- One of four uprights in a robot's torso, between a deck and a shoulder beam.
- Datum: the centre of the post's foot, on the deck. The beam's underside is 440 mm above it. Both are 3 mm sheet with a 5.5 mm hole on the post's axis.
- Brackets lie against flat faces 10 mm from the axis and have 5.5 mm holes on its centre line.
- Front pair, front face: holes at 117, 237, 307 and 367 mm.
- Rear pair, rear face: holes at 117 and 237 mm.
- All four, outer face: holes at 250 and 295 mm.
- Brackets must not slip down in use, and must return to the same height after a repair.
- Load: a push on the robot's head puts up to 100 N along each post, pulling or pressing.
- 1,200 a year, in a dry interior.

Flat faces 20 mm apart and a fixing on the axis at each end describe a standard 20 × 20 slot 6 profile. I saw it to 440 mm and tap its core M5 at both ends, 16 mm deep. A pull of 100 N on an M5 screw is 100 / 14.2 = 7 MPa.

The slots could hold the brackets with sliding nuts, but those can creep and must be measured in again after each repair. I drill 5.2 mm holes right through instead, four from front to back and two from side to side, so the bolts set every height.

The rear posts need only two of the front-to-back holes. All four posts are drilled alike even so: one piece then fits every corner, and since the holes go through, it has no left or right.

The model, in CadQuery:

```python
"""Upper post."""

import cadquery as cq

PITCH = {2.5: 0.45, 3: 0.5, 4: 0.7, 5: 0.8, 6: 1, 8: 1.25}
BAND_Z = 238
POST = 20
POST_THREAD = 16
POST_HOLE = 5.2
DECK_TOP, BEAM_Z = BAND_Z, 678
BRACE_ZS = (488, 533)
SCREEN_ZS = (545, 605)
PLATE_ZS = (355, 475)

POST_SIDE = [(10, -9.3), (10, -3.1), (8.2, -3.1), (8.2, -5.5), (6.6, -5.5), (3.9, -2.8)]
POST_OUTLINE = [(x * c - y * s, x * s + y * c) for c, s in ((1, 0), (0, 1), (-1, 0), (0, -1)) for x, y in POST_SIDE + [(x, -y) for x, y in POST_SIDE[::-1]]]
UPPER_POST = BEAM_Z - DECK_TOP
POST_HOLES = [(plane, [(0, z - DECK_TOP) for z in zs]) for plane, zs in (("XZ", PLATE_ZS + SCREEN_ZS), ("YZ", BRACE_ZS))]


def post(length):
    return (
        cq.Workplane("XY")
        .polyline(POST_OUTLINE)
        .close()
        .extrude(length)
        .faces(">Z")
        .workplane(origin=(0, 0, 0))
        .hole(5 - PITCH[5])
        .faces(">Z")
        .workplane(origin=(0, 0, 0))
        .hole(5, POST_THREAD)
        .faces("<Z")
        .workplane(origin=(0, 0, 0))
        .hole(5, POST_THREAD)
    )


part = post(UPPER_POST)
for plane, points in POST_HOLES:
    part = part.cut(
        cq.Workplane(plane).pushPoints(points).circle(POST_HOLE / 2).extrude(POST / 2, both=True)
    )

result = part
```
